Where a pipettor's pistons come to rest is decided by this nut, which climbs a vertical stainless M8 x 1 screw by 1 mm for every 20 µL taken off the dose. A rocker lands on its top with two round noses, lying 6.5 to 10.35 mm to each side of the screw's axis, and presses with up to 94 N. A flat wall 11.5 mm to the right of the axis is all there is to keep the nut from turning; a washer below and a collar above stand 22.75 mm apart and must leave 10.75 mm of travel, and 300 nuts are needed a year.

The nut must rise without turning, so it is a block and not a round. It is 22.6 mm wide, which brings its right face to 0.2 mm from the wall. With a depth of 13 mm it can twist only about 2° either way before a corner touches. Reversing the screw can so lose 4.3° in all, worth 20 x 4.3 / 360 = 0.24 µL.

The same width reaches 11.3 mm to each side of the axis, so both noses land fully on the top face and load the thread evenly from left and right.

The height follows from the stops: 22.75 − 10.75 = 12 mm. That is twelve turns of thread, and 94 N spread over them is under 1 MPa.

Brass runs on a stainless screw without seizing and cuts a clean fine thread. The block is milled and tapped, with 1 mm radii on its upright edges.

The part in OpenSCAD (millimetres):

```openscad
// Volume nut. Its right face slides on the side plate, which keeps it from turning.

$fn = 96;

BLOCK = [112, 96, 30];
INSIDE_X = BLOCK[0] / 2;
VOLUME_X = 44.5;
NUT_H = 12;
eps = 0.01;

module rounded_rectangle(x, y, r) {
    offset(r = r)
        square([x - 2 * r, y - 2 * r], center = true);
}

difference() {
    linear_extrude(height = NUT_H)
        rounded_rectangle(2 * (INSIDE_X - VOLUME_X - 0.2), 13, 1);
    translate([0, 0, -eps])
        cylinder(d = 8, h = NUT_H + 2 * eps);
}
```
